Closes the back of a robot's elbow, where a pinion turns the forearm's hollow shaft. It holds the pinion's reducer and keeps the grease in.

Datum: joint face and wheel axis. The drive axis lies 78 mm away; angles count anticlockwise from that line, seen from the joint face; depths run rearward.
- Elbow: M4 at radius 57.5 from the wheel axis (85°, 148°, 212°, 275°) and 52 from the drive axis (±50°); 4 mm dowels at 66 from the wheel axis (±42°).
- Wheel: 96 across, depth 1 to 15; its 70 mm neck leaves through the rear.
- Neck seal: 70x78x5, depth 17 to 22.
- Reducer: 72 across, back face at depth 43; eight M3 on 64, first at 5.5°.
- Pinion: 66 across, depth 1 to 15.
- M6 grease nipple and outlet.
- Reducer torque 37 N m, tooth force 1.2 kN.
- 1,000 a year, in coolant mist.

The two gears set the task: their axes must stay 78 mm apart under 1.2 kN. I therefore cut the wheel room, seal seat and reducer seat from the joint face in one clamping, and ream the dowel holes there too.

The case is an A356 sand casting. It follows the two round rooms like a belt round two pulleys, and behind the reducer it steps out into a deeper lobe with an 11 mm floor for the M3 threads. All the hollows open toward the joint face, so the cored shape is simple.

The wheel room is 98 mm across, 1 mm clear of the teeth. Four M4 sit in pockets sunk from the rear and two in ears beside the reducer, all gripping 12 mm, so one screw length serves. The grease nipple is on the wheel's far side and the outlet beyond the pinion. Fresh grease has to cross the mesh to get out.

The model, in CadQuery:

```python
"""Gear case, drawn where it sits on the elbow: x forward, y left, z up.

The wheel's axis (J4) runs along x at y = 0, z = 200. The joint face is x = 84 and looks forward, so depths run toward -x.
The line from the wheel's axis to the drive axis, from which the brief counts its angles, points 28 degrees below +y.
"""

import math
import cadquery as cq

ELBOW_Z = 200
STOCK = 3
DRAFT = 1.5
LEAD_IN = 0.5
DRILL_POINT = 140
REAR = 84  # the joint face
SEAM_R = 62

# J4 gears and case
MODULE = 1.5
TEETH = (42, 62)
ANGLE = -28
GEAR_X = 69
LOBE_R = 48
CASE_X = 58
LUMP_X = 30
RIB_X, RIB_R, RIB_D = 31, 39, 14  # on the outer shoulder of the gear case
SEAL_BORE, SEAL_D, SEAL_Z = 70, 78, 62

# size 17 reducer
REDUCER_FLANGE = 72
REDUCER_PCD = 64
REDUCER_LENGTH = 31
REDUCER_BOLTS = 8
PILOT = 3


def polar(r, angle):
    return r * math.cos(math.radians(angle)), r * math.sin(math.radians(angle))


def circle_of(d, count, start=0):
    """Points evenly spaced on a bolt circle."""
    return [polar(d / 2, start + k * 360 / count) for k in range(count)]


def lean(height):
    return height * math.tan(math.radians(DRAFT))


def band(circles, x, grow=0):
    """The outline that a taut band takes counter-clockwise round (u, v, radius)."""
    circles = [(u, v, r + grow) for u, v, r in circles]
    normals = [math.degrees(math.atan2(bv - av, bu - au) - math.acos((ar - br) / math.hypot(bu - au, bv - av)))
               for (au, av, ar), (bu, bv, br) in zip(circles, circles[1:] + circles[:1])]

    def on_circle(k, angle):
        u, v, r = circles[k]
        du, dv = polar(r, angle)
        return u + du, v + dv

    wire = cq.Workplane("YZ", origin=(x, 0, ELBOW_Z)).moveTo(*on_circle(0, normals[-1]))
    for k in range(len(circles)):
        come, go = normals[k - 1], normals[k]
        sweep = (go - come) % 360
        wire = wire.threePointArc(on_circle(k, come + sweep / 2), on_circle(k, go))
        if k + 1 < len(circles):
            wire = wire.lineTo(*on_circle(k + 1, go))
    return wire.close().val()


def spin(profile, at=(0, 0), corner=None, radius=0):
    """Revolves (x, radius) about the line along x through a point beside the J4 axis, with one corner rounded if asked."""
    sketch = cq.Sketch().polygon([*profile, profile[0]])
    if corner:
        sketch = sketch.vertices(cq.NearestToPointSelector((*corner, 0))).fillet(radius).reset()
    return (
        cq.Workplane("XY", origin=(0, at[0], ELBOW_Z + at[1]))
        .placeSketch(sketch)
        .revolve(360, (0, 0, 0), (1, 0, 0))
    )


def stepped_hole(d, core, top, floor, core_floor, at):
    """A threaded or reamed hole with the deeper drilled hole under it."""
    tip = core / 2 / math.tan(math.radians(DRILL_POINT / 2))
    return spin([(top, 0), (top, d / 2), (floor, d / 2), (floor, core / 2), (core_floor, core / 2), (core_floor - tip, 0)], at)


def cylinders(points, d, x0, x1):
    return cq.Workplane("YZ", origin=(x0, 0, ELBOW_Z)).pushPoints(points).circle(d / 2).extrude(x1 - x0)


J4_MOTOR = polar(MODULE * sum(TEETH) / 2, ANGLE)  # beside and below the J4 axis
CASE_OUTLINE = [(0, 0, SEAM_R), (*J4_MOTOR, LOBE_R)]
CASE_EARS = [(J4_MOTOR[0] + u, J4_MOTOR[1] + v) for u, v in (polar(LOBE_R + 4, ANGLE + a) for a in (-50, 50))]
CASE_FLANGE = [CASE_OUTLINE[0], (*CASE_EARS[0], 6), CASE_OUTLINE[1], (*CASE_EARS[1], 6)]
CASE_POCKETS = [polar(SEAM_R - 4.5, ANGLE + a) for a in (85, 148, 212, 275)]
CASE_SCREWS = CASE_POCKETS + CASE_EARS
CASE_DOWELS = [polar(66, ANGLE + a) for a in (-42, 42)]
CASE_GRIP = 12

WHEEL_ROOM = MODULE * (TEETH[1] + 2) + 2
CASE_FLOOR = GEAR_X + PILOT - REDUCER_LENGTH + (4 - PILOT) * 0

# Skin, drafted from the unmachined joint face
face = REAR + STOCK
case = cq.Workplane(
    obj=cq.Solid.makeLoft([band(CASE_OUTLINE, x, -0.5 - lean(face - x)) for x in (REAR, CASE_X)], True)
).faces("<X").edges().fillet(8)
flange = cq.Workplane(
    obj=cq.Solid.makeLoft([band(CASE_FLANGE, x, -lean(face - x)) for x in (REAR, REAR - CASE_GRIP - 1)], True)
)
lump = spin(
    [(LUMP_X, 0), (LUMP_X, LOBE_R - 3), (GEAR_X + 4, LOBE_R - 1.5), (GEAR_X + 4, 0)],
    J4_MOTOR, (LUMP_X, LOBE_R - 3), 11,
)
rib_u, rib_v = polar(RIB_R, ANGLE)
rib = spin(
    [(RIB_X, 0), (RIB_X, RIB_D / 2), (GEAR_X + 4, RIB_D / 2 + 1.5), (GEAR_X + 4, 0)],
    (J4_MOTOR[0] + rib_u, J4_MOTOR[1] + rib_v), (RIB_X, RIB_D / 2), 4,
)
case = case.union(flange).union(lump).union(rib)

# Shaft way, seal seat and wheel room
room_floor = GEAR_X - 1.5
case = case.cut(spin([
    (LUMP_X, 0), (LUMP_X, SEAL_BORE / 2 + 1), (SEAL_Z, SEAL_BORE / 2 + 1),
    (SEAL_Z, SEAL_D / 2), (room_floor - LEAD_IN, SEAL_D / 2), (room_floor, SEAL_D / 2 + LEAD_IN),
    (room_floor, WHEEL_ROOM / 2), (REAR, WHEEL_ROOM / 2), (REAR, 0),
]))

# Reducer seat
seat_r = REDUCER_FLANGE / 2
case = case.cut(spin(
    [(CASE_FLOOR, 0), (CASE_FLOOR, seat_r), (REAR - LEAD_IN, seat_r), (REAR, seat_r + LEAD_IN), (REAR, 0)],
    J4_MOTOR,
))

# Reducer screws, M3
for u, v in circle_of(REDUCER_PCD, REDUCER_BOLTS, 180 / REDUCER_BOLTS):
    at = (J4_MOTOR[0] + u, J4_MOTOR[1] + v)
    case = case.cut(stepped_hole(3, 2.5, CASE_FLOOR, CASE_FLOOR - 8, CASE_FLOOR - 9, at))

# Dowel holes
for at in CASE_DOWELS:
    case = case.cut(stepped_hole(4, 3.9, REAR, REAR - 6, REAR - 7, at))

# Screw holes, screw pockets and screw faces
case = (
    case.cut(cylinders(CASE_SCREWS, 4.5, REAR, REAR - CASE_GRIP - 1))
    .cut(cylinders(CASE_POCKETS, 13, CASE_X - 1, REAR - CASE_GRIP))
    .cut(cylinders(CASE_EARS, 8, REAR - CASE_GRIP - 2, REAR - CASE_GRIP))
)

# Grease ports, M6, from each axis out through the wall
for (y, z), side, r in (((0, 0), -1, SEAM_R), (J4_MOTOR, 1, LOBE_R)):
    port = cq.Plane(origin=(REAR - CASE_GRIP / 2, y, ELBOW_Z + z), xDir=(1, 0, 0), normal=(0, *polar(side, ANGLE)))
    case = case.cut(cq.Workplane(port).circle(3).extrude(r))

result = case
```
